- Upright of a precision wafer grinder; it guides the grinding head vertically. 50 a year.
- Datum: the base's seat (z 0), the plane of the rail seats (y 0, rearward positive), the centreline.
- Base: six M16 threads at x 0 and ±130, y −25 and 327; two 12 mm dowels.
- Two size 30 rails at x ±110, z 300 to 820, M8 screws every 80 mm; one rail needs a locating shoulder.
- Ball screw 5 mm behind the rail plane. Its bearing and motor housing stands on a face at y 50, z 710 to 815; its tail support at z 488 to 512.
- Three position sensors beside the right rail, on the rail plane: M3 threads at x 150 and 168, z 545, 651 and 697.
- 17 cable saddles on sides, back, top and heel, and an earth stud on the left side: one M5 thread each.
- Load: 300 N upward, up to 345 mm in front of the rail plane, with the carriage's middle at about z 500; plus a head of about 160 kg.
- Tilt under the 300 N should stay within a few µrad.
- Must be lifted by a sling.

Tilt decides the section, so this is a closed box 350 mm wide and 300 mm deep. Grey iron GJL-300 damps well and casts hollow. A full-mould casting needs no permanent pattern at 50 a year.

Walls are 20 mm, the front 25 mm. A trough in the front takes the screw close to the rail plane. With I = 3.5 × 10⁸ mm⁴, 300 N at 486 mm from the centroid turns the column by 146 N·m × 0.5 m / (110 GPa × 3.5 × 10⁻⁴ m⁴) = 1.9 µrad, before joints and holes.

A 16 mm rib, 60 mm deep, runs behind each rail, and a 16 mm bulkhead crosses the box at half height. The foot spreads to 402 mm, so the M16 screws stand outside the box. Cored 130 mm holes in the sides let the sand out and take the sling. Rail seats and drive pads stand proud; after stress relief they are milled in one set-up with the foot.

The model, in build123d:

```python
"""Column, drawn where it stands in the machine: the base's seat is at z 760, the plane of the rail seats at y 1025."""

import math
from typing import NamedTuple
from build123d import *

X, Y, Z = Vector(1, 0, 0), Vector(0, 1, 0), Vector(0, 0, 1)


def both(half, middle=0):
    return middle - half, middle + half


def span(size, middle=0):
    return both(size / 2, middle)


def mid(ends):
    return (ends[0] + ends[1]) / 2


def grid(xs, ys, zs):
    """Every point of the given x, y and z; each is one number or several."""
    xs, ys, zs = (v if isinstance(v, (tuple, list, range)) else [v] for v in (xs, ys, zs))
    return [Vector(x, y, z) for x in xs for y in ys for z in zs]


def polar(r, angle, z=0):
    return Vector(r * math.cos(math.radians(angle)), r * math.sin(math.radians(angle)), z)


def seen_from(place, point):
    """A point of a module, in the frame that the module stands in."""
    return (place * Pos(point)).position


class Screws(NamedTuple):
    """A pattern of screws: where their threads begin, the way they point, and what their heads clamp."""

    at: list
    way: Vector
    d: float
    length: float
    grip: float
    standard: str = "ISO4762"

    def on(self, *places):
        return self._replace(at=[seen_from(place, p) for place in places for p in self.at], way=seen_from(places[0], self.way) - places[0].position)


BUTTON = "ISO7380"
PITCH = {3: 0.5, 4: 0.7, 5: 0.8, 6: 1, 8: 1.25, 10: 1.5, 12: 1.75, 16: 2, 20: 2.5}
CLEARANCE = {3: 3.4, 4: 4.5, 5: 5.5, 6: 6.6, 8: 9, 10: 11, 16: 17.5}
CAP_HEAD = {3: (5.5, 2.5, 6.5), 4: (7, 3, 8), 5: (8.5, 4, 10), 6: (10, 5, 11), 8: (13, 6, 15), 10: (16, 8, 18), 16: (24, 14, 26)}  # head, key, counterbore
WIDTH, DEPTH, HEIGHT = 600, 1700, 1780
SIDE = WIDTH / 2
SHEET, RETURN = 1.5, 16
WAIST_Z = 876
EAVES_Z = 1751
SEAM = 6
UPPER = (WAIST_Z + SEAM / 2, EAVES_Z - SEAM / 2)
HOOD_Y = 520
SPLIT_Y = 1125
LATCH_Z = 656
LATCH_RISE = 3
FRONT_LATCH_X = 193
TUBE = 30
TUBE_R = 5
CAGE_X = SIDE - RETURN - TUBE / 2
CAGE_IN = CAGE_X - TUBE / 2
LATCH_RAIL_Z = LATCH_Z + LATCH_RISE
TOP_RAIL_Z = HEIGHT - SHEET - TUBE / 2
HOOD_POST_Y = HOOD_Y + TUBE / 2
SPLIT_POST_Y = SPLIT_Y + TUBE / 2
BULKHEAD_Y, REAR_POST_Y = 1405, DEPTH - RETURN - TUBE / 2
SERVICE_Y = REAR_POST_Y - TUBE / 2 + TUBE_R
BASE_Z = (70, 760)
BED_Z = 470
WALL = 20
RIB = 16
COLUMN_RIB_Z = 1170
COLUMN_HOLES_Y = 1205
COLUMN_X, COLUMN_Y, COLUMN_TOP, COLUMN_FOOT = 175, (1025, 1330), 1590, 30
PAD = 5
CAST_R = 8
SPOT_FACE = 2
COLUMN_DOWEL_D = 12
BED_T = 25
CORE_R = 10
DOWEL_DEPTH = 20
CORED_D = 130
COLUMN_TOE_Y, COLUMN_HEEL_Y, COLUMN_R, RAIL_RIB_X, RAIL_RIB_H = COLUMN_Y[0] - 50, COLUMN_Y[1] + 47, 15, 122, 60
Y_STROKE = 430
Z_STROKE = 120
RAIL_X = 110
RAIL_W = 28
RAIL_PITCH = 80
RAIL_END = 20
BLOCK_H = 45
SEAT, FLOOR, TROUGH_X, CARRIAGE_X = -5, 45, 70, 158
SHOULDER_X, SHOULDER_H = (RAIL_X - RAIL_W / 2 - 10, RAIL_X - RAIL_W / 2), 4  # the master rail lies against it
CARRIAGE = SEAT - BLOCK_H
NUT_L = 40
NUT_FLANGE = 10
CAP_T = 8
BUFFER_T = 8
HOUSING_L = 105
TAIL_T = 24
OVERTRAVEL, DOG_L, HOME_SENSOR = 2, 30, -30  # from the stroke's ends to the buffers; the limit sensors trip half way
NUT_HOME = -(CAP_T + BUFFER_T + OVERTRAVEL + NUT_L / 2)
SENSOR_X = CARRIAGE_X + 1
HOUSING_DOWEL_D = 8
OIL_Y = CARRIAGE - 8
OIL_PORT = 42
LOAD_Y = 250
WHEEL_OFFSET, WHEEL_Z = 98, 1015
SPINDLE_Y = LOAD_Y + Y_STROKE + WHEEL_OFFSET
HEAD = Pos(0, SPINDLE_Y, WHEEL_Z)
CAN_TOP = 540
CAP_STUD_AT = (48, 24)
PLATE_Z = (190, 540)


class Feed(NamedTuple):
    """One feed axis: where it lies, where its rails begin, and where nut, blocks and the carriage's motor end stand as drawn."""

    place: Location
    stroke: float
    rail_start: float
    rail_holes: int
    nut: float
    blocks: tuple
    end: float

    @property
    def rail(self):
        return self.rail_start, self.rail_start + 2 * RAIL_END + (self.rail_holes - 1) * RAIL_PITCH

    @property
    def tail(self):
        return NUT_HOME - self.stroke - NUT_L / 2 - NUT_FLANGE - OVERTRAVEL - BUFFER_T

    @property
    def sensors(self):
        beyond = (DOG_L + OVERTRAVEL) / 2
        return [self.place * Pos(SENSOR_X, SEAT, NUT_HOME + z) for z in (beyond, HOME_SENSOR, -self.stroke - beyond)]

    def at(self, z):
        return self.place * Pos(0, 0, z)

    def rail_screws(self, xs=both(RAIL_X)):
        return Screws(grid(xs, SEAT, [self.rail_start + RAIL_END + k * RAIL_PITCH for k in range(self.rail_holes)]), Y, 8, 30, 14)

    def block_places(self):
        """The blocks of a rail turn their oil ports toward each other."""
        return [self.place * Pos(x, 0, z) * Rot(0, turn, 0) for x in both(RAIL_X) for z, turn in zip(self.blocks, (0, 180))]

    def pads(self):
        """(x range, level, z range) of the seats for rails, sensors, drive housing and tail support."""
        return [*((span(RAIL_W + 14, x), SEAT, self.rail) for x in both(RAIL_X)),
                *((span(28, SENSOR_X), SEAT, zs) for zs in (span(36, NUT_HOME - self.stroke - 12), span(80, NUT_HOME))),
                *((both(TROUGH_X - PAD), FLOOR, zs) for zs in ((0, HOUSING_L), (self.tail - TAIL_T - PAD, self.tail + PAD)))]

    def oil_points(self):
        """Where oil leaves the carriage for the four blocks and the nut."""
        return grid(both(RAIL_X), CARRIAGE, (self.blocks[0] + OIL_PORT, self.blocks[1] - OIL_PORT)) + [Vector(0, CARRIAGE, self.nut)]

    def oil_mouths(self):
        """Of the ways along both rails and of the one across them; the first takes the hose, the others are plugged."""
        return [*(self.place * Pos(x, OIL_Y, self.end) for x in both(RAIL_X)), self.place * Pos(-CARRIAGE_X, OIL_Y, self.nut) * Rot(0, -90, 0)]


Z_DRIVE_Z = 1470
Z_FEED = Feed(Pos(0, COLUMN_Y[0] - SEAT, Z_DRIVE_Z), Z_STROKE, -410, 7, NUT_HOME, both(125, -90), WHEEL_Z + PLATE_Z[1] - Z_DRIVE_Z)
BOARD_T = 4
BOARD_Y = BULKHEAD_Y + TUBE / 2
BOARD_FACE = BOARD_Y + BOARD_T
DIN_RAILS_Z = (1284, 1092, 926)
RISER_X = 222
DRIVES_X = (-30, 40, 110)
SIGNAL_WAY = Vector(RISER_X - 10, BOARD_Y, 1462)


class Hold(NamedTuple):
    """A spot on a piece where lines are held: the way off its face, the way of the lines, and their bundle's diameter."""

    on: str
    at: tuple
    up: Vector
    along: Vector
    bundle: float = 0

    @property
    def place(self):
        return Location(Plane(self.at, x_dir=self.along.cross(self.up), z_dir=self.up))


TRUNK_Y, TRUNK_X, EARTH_Z = COLUMN_Y[0] + 40, mid(DRIVES_X[:2]), DIN_RAILS_Z[2]
MOUNTS = {  # saddles for cable ties, each on one screw
    **{f"oil line {k + 1}": Hold("Base-1", (-144, y, BED_Z), Z, Y, 4) for k, y in enumerate((260, 460, 660))},
    "bed left": Hold("Base-1", (-168, 810, BED_Z), Z, Y, 15),
    "bed front": Hold("Base-1", (0, 78, BED_Z), Z, X, 5),
    **{f"bed right {k + 1}": Hold("Base-1", (x, y, BED_Z), Z, Y, bundle) for k, (x, y, bundle) in enumerate(((200, 170, 5), (172, 360, 8), (172, 550, 8), (168, 810, 9)))},
    "heel": Hold("Column-1", (TRUNK_X, COLUMN_HEEL_Y, 776), Y, Z, 14),
    "heel right": Hold("Column-1", (148, COLUMN_HEEL_Y, 776), Y, Z, 9),
    "back 1": Hold("Column-1", (TRUNK_X, COLUMN_Y[1], 1000), Y, Z, 14),
    "back 2": Hold("Column-1", (TRUNK_X, COLUMN_Y[1], 1340), Y, Z, 14),
    "crown": Hold("Column-1", (40, 1305, COLUMN_TOP), Z, Y, 9),
    "spindle loop": Hold("Column-1", (-COLUMN_X, 1120, 1570), -X, Z, 13),
    "left shoulder": Hold("Column-1", (-COLUMN_X, 1280, 1470), -X, Y, 13),
    "right shoulder 1": Hold("Column-1", (COLUMN_X, 1130, SIGNAL_WAY.Z), X, Y, 7),
    "right shoulder 2": Hold("Column-1", (COLUMN_X, 1290, SIGNAL_WAY.Z), X, Y, 20),
    **{f"{hand} trunk {k + 1}": Hold("Column-1", (side * COLUMN_X, TRUNK_Y, z), X * side, Z, bundle)
       for hand, side, bundle in (("left", -1, 11), ("right", 1, 16)) for k, z in enumerate((1570, 1270, 980))},
    "left flank": Hold("Column-1", (-COLUMN_X, 1270, 866), -X, Y, 14),
    "right flank": Hold("Column-1", (COLUMN_X, 1280, 830), X, Y, 19),
    "left drop": Hold("Cross rail-5", (-FRONT_LATCH_X, REAR_POST_Y - TUBE / 2, LATCH_RAIL_Z), -Y, Z, 16),
    "right drop": Hold("Cross rail-5", (FRONT_LATCH_X, REAR_POST_Y - TUBE / 2, LATCH_RAIL_Z), -Y, Z, 19),
    "left brow": Hold("Cross rail-12", (-FRONT_LATCH_X, HOOD_Y + TUBE, TOP_RAIL_Z), Y, X, 11),
    "right brow": Hold("Cross rail-12", (FRONT_LATCH_X, HOOD_Y + TUBE, TOP_RAIL_Z), Y, X, 11),
    **{f"{hand} waist {k + 1}": Hold(copy, (side * CAGE_X, y, UPPER[0]), Z, Y, bundle)
       for hand, copy, side, bundle in (("left", "Waist rail-1", -1, 4), ("right", "Waist rail-2", 1, 16)) for k, y in enumerate((990, 815, 640))},
    **{f"{hand} post {k + 2}": Hold(copy, (side * CAGE_IN, HOOD_POST_Y, z), X * -side, Z, bundle)
       for hand, copy, side, bundles in (("left", "Hood post-1", -1, (4, 9)), ("right", "Hood post-2", 1, (16, 14, 14))) for k, (z, bundle) in enumerate(zip((1290, 1570, 1660), bundles))},
    "door post": Hold("Door post-2", (CAGE_IN, SPLIT_POST_Y, 1600), -X, Z, 19),
    "left jamb": Hold("Door post-1", (-CAGE_IN, SPLIT_POST_Y, 900), X, Y, 4),
    "right jamb": Hold("Door post-2", (CAGE_IN, SPLIT_POST_Y, 900), -X, Y, 16),
    "vacuum drop": Hold("Utility plate-1", (-234, BOARD_FACE, 600), Y, Z, 8),
    "utilities 1": Hold("Utility plate-1", (234, BOARD_FACE, 320), Y, Z, 8),
    "utilities 2": Hold("Utility plate-1", (234, BOARD_FACE, 625), Y, Z, 14),
    "fans": Hold("Electric plate-1", (TRUNK_X, BOARD_FACE, 1716), Y, Z, 4),
}
EARTH_STUDS = [
    Hold("Inlet plate-1", (-210, SERVICE_Y, EARTH_Z), -Y, X),
    Hold("Column-1", (-COLUMN_X, 1295, EARTH_Z), -X, Y),
    Hold("Top cap-1", seen_from(HEAD, (*CAP_STUD_AT, CAN_TOP - 4)), -Z, polar(1, 135)),
]
COLUMN_SCREWS = Screws(grid((-130, 0, 130), (COLUMN_Y[0] - 25, COLUMN_Y[1] + 22), BASE_Z[1]), -Z, 16, 55, COLUMN_FOOT)
COLUMN_DOWELS = [Vector(65, COLUMN_Y[0] - 25, BASE_Z[1] - DOWEL_DEPTH), Vector(-65, COLUMN_Y[1] + 22, BASE_Z[1] - DOWEL_DEPTH)]
HOUSING_SCREWS = Screws(grid(both(52), FLOOR, (15, HOUSING_L - 15)), Y, 8, 35, 20)
HOUSING_DOWELS = grid(both(52), FLOOR, HOUSING_L / 2)
TAIL_SCREWS = Screws(grid(both(52), FLOOR, -TAIL_T / 2), Y, 8, 35, 20)
SENSOR_SCREWS = Screws(grid(both(9), 0, 9), Y, 3, 10, 4)
TIE_SCREW = Screws([Vector(0, 0, 0)], -Z, 5, 8, 2, BUTTON)


def mount_screws(copy):
    """Of the tie mounts and earth studs on one piece."""
    return [TIE_SCREW.on(hold.place) for hold in (*MOUNTS.values(), *EARTH_STUDS) if hold.on == copy]


ADD, CUT = Mode.ADD, Mode.SUBTRACT
FRAMES = {"x": (Plane.YZ, X), "y": (Plane.XZ, Y), "z": (Plane.XY, Z)}


def outline(points):
    """A sketch through (u, v) or (u, v, corner radius)."""
    with BuildSketch() as sketch:
        Polygon(*[p[:2] for p in points], align=None)
        for radius in sorted({p[2] for p in points if len(p) > 2 and p[2]}):
            rounded = [p[:2] for p in points if p[2:] == (radius,)]
            fillet([v for v in sketch.vertices() if any(math.dist(p, (v.X, v.Y)) < 1e-5 for p in rounded)], radius)
    return sketch.sketch


def oblong(us, vs, r=0):
    return [(us[0], vs[0], r), (us[1], vs[0], r), (us[1], vs[1], r), (us[0], vs[1], r)]


def mirrored(half):
    """A whole outline from its right half."""
    return half + [(-p[0], *p[1:]) for p in reversed(half)]


def prism(axis, profile, ends, mode=ADD):
    """Extrudes a profile along an axis; it lies in (y, z), (x, z) or (x, y)."""
    plane, way = FRAMES[axis]
    sketch = outline(profile) if isinstance(profile, list) else profile
    extrude(Pos(way * min(ends)) * (plane * sketch), abs(ends[1] - ends[0]), dir=way, mode=mode)


def block(xs, ys, zs, mode=ADD):
    with Locations((mid(xs), mid(ys), mid(zs))):
        Box(*(abs(b - a) for a, b in (xs, ys, zs)), mode=mode)


def cored(axis, profile, ends):
    """A room in a casting: a prism whose ends are rounded too."""
    with BuildPart() as room:
        prism(axis, profile, ends)
        fillet(room.faces().filter_by(Axis((0, 0, 0), FRAMES[axis][1])).edges(), CAST_R)
    add(room.part, mode=CUT)


def pointing(points, way):
    return [Location(Plane(Vector(p), z_dir=way)) for p in points]


def rods(points, way, d, length, mode=ADD):
    with Locations(*pointing(points, way)):
        Cylinder(d / 2, length, align=(Align.CENTER, Align.CENTER, Align.MIN), mode=mode)


def drill(points, way, d, depth):
    rods(points, way, d, depth, CUT)


def blind_thread(points, way, d, depth, pitch=None):
    """The core hole goes two pitches deeper than the tap."""
    pitch = pitch or PITCH[d]
    drill(points, way, d, depth)
    drill(points, way, round(d - pitch, 1), depth + math.ceil(2 * pitch))


def tap(screws, through=0):
    """Tapped holes: through so much metal, or blind, with room under the screw."""
    if through:
        drill(screws.at, screws.way, screws.d, through)
    else:
        blind_thread(screws.at, screws.way, screws.d, math.ceil(screws.length - screws.grip + 1.5 * PITCH[screws.d]))


def clear(screws, sunk=0):
    """Clearance holes, with counterbores if the heads are sunk."""
    drill(screws.at, -screws.way, CLEARANCE[screws.d], screws.grip)
    if sunk:
        drill([p - screws.way * screws.grip for p in screws.at], -screws.way, CAP_HEAD[screws.d][2], sunk)


def feed_pads(feed):
    with Locations(feed.place):
        for xs, level, zs in feed.pads():
            block(xs, (level, level + 2 * PAD), zs)
        block(SHOULDER_X, (SEAT - SHOULDER_H, SEAT + 2 * PAD), feed.rail)


def feed_seats(feed):
    """The holes of one feed axis, in its casting."""
    tap(feed.rail_screws().on(feed.place))
    tap(HOUSING_SCREWS.on(feed.place))
    tap(TAIL_SCREWS.on(feed.at(feed.tail)))
    tap(SENSOR_SCREWS.on(*feed.sensors))
    with Locations(feed.place):
        drill(HOUSING_DOWELS, Y, HOUSING_DOWEL_D, 16)


def column_casting():
    """A box with a bulkhead at half height and a rib behind each rail."""
    face, back, foot = COLUMN_Y[0] + PAD, COLUMN_Y[1], BASE_Z[1]
    trough, inner, (rib_in, rib_out) = Z_FEED.place.position.Y + FLOOR + PAD, face + BED_T, span(RIB, RAIL_RIB_X)
    room = [(TROUGH_X + WALL, trough + BED_T, CORE_R), (TROUGH_X + WALL, inner, CORE_R), (rib_in, inner, CORE_R), (rib_in, inner + RAIL_RIB_H, CAST_R / 2),
            (rib_out, inner + RAIL_RIB_H, CAST_R / 2), (rib_out, inner, CORE_R), (COLUMN_X - WALL, inner, CORE_R), (COLUMN_X - WALL, back - WALL, CORE_R)]
    with BuildPart() as casting:
        prism("z", mirrored([(TROUGH_X, trough, CAST_R / 2), (TROUGH_X, face, CAST_R / 2), (COLUMN_X, face), (COLUMN_X, back, COLUMN_R)]), (foot, COLUMN_TOP))
        prism("z", oblong(both(COLUMN_X), (COLUMN_TOE_Y, COLUMN_HEEL_Y), COLUMN_R), (foot, foot + COLUMN_FOOT + SPOT_FACE))
        for zs in ((foot - WALL, COLUMN_RIB_Z), (COLUMN_RIB_Z + RIB, COLUMN_TOP - WALL)):
            cored("z", mirrored(room), zs)
            drill([(-COLUMN_X, COLUMN_HOLES_Y, mid(zs))], X, CORED_D, 2 * COLUMN_X)  # cored holes, which also take the sling
        drill([(0, COLUMN_HOLES_Y, foot)], Z, CORED_D, COLUMN_TOP - foot)
        feed_pads(Z_FEED)
    return casting.part


with BuildPart() as column:
    add(column_casting())
    feed_seats(Z_FEED)
    clear(COLUMN_SCREWS, sunk=SPOT_FACE)
    drill(COLUMN_DOWELS, Z, COLUMN_DOWEL_D, DOWEL_DEPTH + COLUMN_FOOT + SPOT_FACE)
    for screws in mount_screws("Column-1"):
        tap(screws)

result = column.part
```
